Four LED bars form a square round a laser's marking field, and a joint is needed at each corner: 240 a year. Taking the inner corner, where the planes of the two bars' end faces cross, each bar's centre line lies 40 mm out along the plane of its own end face. Every end face is up to 30 mm wide and 34 mm high, with two M3 threads 14 mm apart, one above the other. Two opposite bars hang from the head; the others, 250 g each, are held only by these joints and should slide in or out by 20 mm. At the lowest setting the bars' undersides are 4.5 mm above a belt and 4 mm above the brackets that hold its track. The light must not glint off the joint.

The two end faces stand at right angles, so a folded angle lies flat on both. It is cut from 2 mm 5052-H32, which folds without cracking at a 2 mm inside radius, and anodised black against glints.

Each leg is 72 mm long and has two slots, 3.4 mm wide and 14 mm apart. They run from 11.5 to 66.5 mm, so a bar at 40 mm can shift about 25 mm either way. Two screws in each end face keep the bar from rolling, which a single one would allow.

The height is 38 mm. That leaves 10 mm of metal outside each slot, and reaches only 2 mm below the bars, so 2.5 mm remains over the belt and 2 mm over the brackets. Strength hardly matters, as each joint carries about 1.2 N. The slots are the same on both legs and symmetrical in height, so one piece serves all four corners.

The part in build123d (millimetres):

```python
"""Light corner."""

import math
from build123d import *

CLEAR = {3: 3.4, 4: 4.5, 5: 5.5, 6: 6.6, 8: 9}
LIGHT_END_SCREW = 7
CORNER_LEG, CORNER_H, CORNER_T = 72, 38, 2


def both(size):
    return (-size, size)


def folded(plane, t, *points):
    """The section of a sheet whose middle runs through the points, bent to an inside radius of one thickness."""
    path = [Vector(*p) for p in points]
    ways = [(b - a).normalized() for a, b in zip(path, path[1:])]
    turns = list(zip([ways[0], *ways], [*ways, ways[-1]]))
    shifts = [Vector(-(a + b).Y, (a + b).X) * (t / 2 / (1 + a.dot(b))) for a, b in turns]
    with BuildSketch(plane) as sketch:
        Polygon(*[p - s for p, s in zip(path, shifts)], *[p + s for p, s in zip(path[::-1], shifts[::-1])], align=None)
        for p, s, (a, b) in list(zip(path, shifts, turns))[1:-1]:
            inward = s * math.copysign(1, a.cross(b).Z)
            fillet(sketch.vertices().sort_by_distance(p + inward)[0], t)
            fillet(sketch.vertices().sort_by_distance(p - inward)[0], 2 * t)
    return sketch.sketch


def window(plane, w, h, r, depth, centres=((0, 0),)):
    """Openings with round corners, cut to each side of the plane; slots where r is half the width."""
    with BuildSketch(plane) as sketch:
        with Locations(*centres):
            if 2 * r < min(w, h):
                RectangleRounded(w, h, r)
            else:
                SlotOverall(max(w, h), min(w, h), rotation=90 * (h > w))
    extrude(sketch.sketch, amount=depth, both=True, mode=Mode.SUBTRACT)


t = CORNER_T
with BuildPart() as corner:
    extrude(folded(Plane.XY, t, (t / 2, CORNER_LEG), (t / 2, t / 2), (CORNER_LEG, t / 2)), amount=CORNER_H / 2, both=True)
    for plane in (Plane.XZ, Plane.YZ):
        window(plane, CORNER_LEG - 17, CLEAR[3], CLEAR[3] / 2, t, [(CORNER_LEG / 2 + 3, z) for z in both(LIGHT_END_SCREW)])

result = corner.part
```
